This housing wall encloses the mains electrics in the base of an indoor bench melting furnace, between flat 1.2 mm front and rear panels that are 240 mm apart over their outer faces, and carries the hot chamber (up to 100 N) on top. From the top's centre, in mm (x right, y rearward), it takes M4 standoffs at (±82, ±64), M4 control units at (38, ±30) and (76, ±30), M4 cable clips at (86.5, ±44), (−10, 2.5), (−49.5, 38), (−86.5, 30) and (42, 56.5), 6 mm sensors at (0, ±41) with M3 screws 24 apart in x, 7 mm lead sheaths at (−68.8, ±10.1) and a 14 mm grommet at (15, 66). Underneath, M4 screws at (±105, 0) and (±105, ±104) hold a removable cover, each side takes a handle on M6 screws 86 apart that is pulled up with 100 N, and 3,000 are needed a year within 320 × 110 mm.

One strip of 1.2 mm DC01 steel, laser cut and bent six times, makes top, sides and bottom edges without a seam between them. It is 237.6 mm long, which leaves 1.2 mm at each end for a panel.

The section is 300 mm wide at mid-height, 244 mm at top and bottom, and 100 mm high. Its sides therefore slope, and each upper slope gives a handle a flat seat about 54 mm wide that faces up and outward.

At the bottom, 30 mm lips turn inward. They take the cover's screws and leave an opening 184 mm wide for fitting and wiring from below.

The sheet is under two pitches of an M4 thread thick, so every thread is a clinch nut, in holes of 4.2, 5.4 and 8.7 mm for M3, M4 and M6. Sheaths and sensors pass through 9 mm holes with 1 mm or more a side.

CAD program (FreeCAD, mm):

```python
"""Hood. x points right, y to the rear and z up; the origin is at mid-height, 50 mm below the top's centre."""

import math
import FreeCAD as App
import Part
from FreeCAD import Vector

T, BEND_R = 1.2, 1.5  # thickness and inside radius
CLINCH = {3: (4.2, 6.3, 1.5), 4: (5.4, 7.9, 2), 6: (8.7, 11, 4)}  # hole, body, height
BASE_W, BASE_FLAT, BASE_D, BASE_H = 300, 244, 240, 100
LIP = 30
FOOT_X = 105
FOOT_Y = 104
HANDLE_PITCH = 86
HANDLE_DOWN = 11
SENSOR_PITCH = 24
LEAD_HOLE = 9
GROMMET_AT = (15, 66)
GROMMET_D = 14
LIMIT_AT = (38, 0)
LIMITER_AT = (76, 0)
LIMIT_PITCH = 60
MAINS_CLIPS = [(86.5, 44, 0), (86.5, -44, 0), (-10, 2.5, -90), (-49.5, 38, 0)]  # each clip's screw, and the angle at which its bundle of wires lies
SIGNAL_CLIPS = [(-86.5, 30, 180), (42, 56.5, -90)]
PLATE_SCREWS = (164, 128)
CARRIER_D = 103
RIB_R = 41
BLANKET = 12
WIRE_D = 1.1
COIL_PITCH = 2.2
COIL_TURNS = 59
COIL_GAP = 20
TAIL_R = 2
LEAD_D = 3
ANCHOR_Z = 3.5
COIL_START, COIL_ANGLE = 180 + COIL_GAP / 2, 360 * COIL_TURNS - COIL_GAP
COIL_RISE, COIL_H = ANCHOR_Z + (LEAD_D + WIRE_D) / 2, COIL_PITCH * COIL_ANGLE / 360
LEAD_R = CARRIER_D / 2 + 1.5 * BLANKET  # how far out the heater's leads run down
ANCHORS = [App.Placement(Vector(0, 0, 0), App.Rotation(Vector(0, 0, 1), angle)) * App.Placement(Vector(0, y, z), App.Rotation())
           for angle, y, z in ((COIL_START, -TAIL_R, ANCHOR_Z),
                               (-COIL_START, TAIL_R, 2 * COIL_RISE + COIL_H - ANCHOR_Z))]  # for the heater's short and long lead; x points outward
SLOPE = math.degrees(math.atan2(BASE_H, BASE_W - BASE_FLAT))
FEET = [(x, y) for x in (-FOOT_X, FOOT_X) for y in (-FOOT_Y, FOOT_Y)]
COVER_SCREWS = [(-FOOT_X, 0), (FOOT_X, 0)]
PILLARS = [(i * PLATE_SCREWS[0] / 2, j * PLATE_SCREWS[1] / 2) for i in (-1, 1) for j in (-1, 1)]
LIMIT_SCREWS = [(x, y + j * LIMIT_PITCH / 2) for x, y in (LIMIT_AT, LIMITER_AT) for j in (-1, 1)]
CLIP_SCREWS = [(x, y) for x, y, _ in MAINS_CLIPS + SIGNAL_CLIPS]
LEADS = [tuple(anchor.multVec(Vector(LEAD_R, 0, 0)))[:2] for anchor in ANCHORS]
PROBES = [(0, -RIB_R), (0, RIB_R)]  # for the controller and for the limiter
PROBE_SCREWS = [(x + i * SENSOR_PITCH / 2, y) for x, y in PROBES for i in (-1, 1)]


def pair(pitch, at=(0, 0)):
    return [(at[0] - pitch / 2, at[1]), (at[0] + pitch / 2, at[1])]


def holes(d, places, depth, seat):
    """Cylinders that reach depth to either side of the seat."""
    return [Part.makeCylinder(d / 2, 2 * depth, Vector(x, y, -depth)).transformed(seat.toMatrix())
            for x, y in places]


def shoulder(side):
    """A handle's seat on a sloping shoulder: x along the base, z outward."""
    middle = App.Placement(Vector(side * (BASE_W + BASE_FLAT) / 4, 0, BASE_H / 4),
                           App.Rotation(Vector(0, 1, 0), side * SLOPE))
    return middle * App.Placement(Vector(side * HANDLE_DOWN, 0, 0), App.Rotation(Vector(0, 0, 1), 90))


def base_outline(inset=0):
    """The face within the bent sheet's outside, or within a line inset from it."""
    half = [(BASE_FLAT / 2, -BASE_H / 2), (BASE_W / 2, 0), (BASE_FLAT / 2, BASE_H / 2)]
    corners = [Vector(x, 0, z) for x, z in half + [(-x, -z) for x, z in half]]
    radius = BEND_R + T
    bends = []
    for i, corner in enumerate(corners):
        before = (corners[i - 1] - corner).normalize()
        after = (corners[(i + 1) % len(corners)] - corner).normalize()
        inward = (before + after).normalize()
        angle = inward.getAngle(after)
        centre = corner + inward * (radius / math.sin(angle))
        setback = radius / math.tan(angle)
        points = (corner + before * setback, centre - inward * radius, corner + after * setback)
        bends.append([centre + (p - centre) * (1 - inset / radius) for p in points])
    edges = []
    for i, (start, middle, end) in enumerate(bends):
        edges.append(Part.LineSegment(bends[i - 1][2], start).toShape())
        edges.append(Part.Arc(start, middle, end).toShape())
    return Part.Face(Part.Wire(edges))


depth = BASE_D - 2 * T
outside, inside = [base_outline(inset).translated(Vector(0, -depth / 2, 0)).extrude(Vector(0, depth, 0))
                   for inset in (0, T)]
opening = Part.makeBox(BASE_FLAT - 2 * LIP, depth, 4 * T,
                       Vector(-BASE_FLAT / 2 + LIP, -depth / 2, -BASE_H / 2 - 2 * T))
hood = outside.cut(inside).cut(opening)

top = App.Placement(Vector(0, 0, BASE_H / 2), App.Rotation())
bottom = App.Placement(Vector(0, 0, -BASE_H / 2), App.Rotation())
cuts = holes(CLINCH[4][0], PILLARS + LIMIT_SCREWS + CLIP_SCREWS, 2 * T, top)
cuts += holes(CLINCH[3][0], PROBE_SCREWS, 2 * T, top)
cuts += holes(LEAD_HOLE, LEADS + PROBES, 2 * T, top)
cuts += holes(GROMMET_D, [GROMMET_AT], 2 * T, top)
cuts += holes(CLINCH[4][0], FEET + COVER_SCREWS, 2 * T, bottom)
for side in (-1, 1):
    cuts += holes(CLINCH[6][0], pair(HANDLE_PITCH), 2 * T, shoulder(side))
hood = hood.cut(cuts)

result = hood
Part.show(result)
```
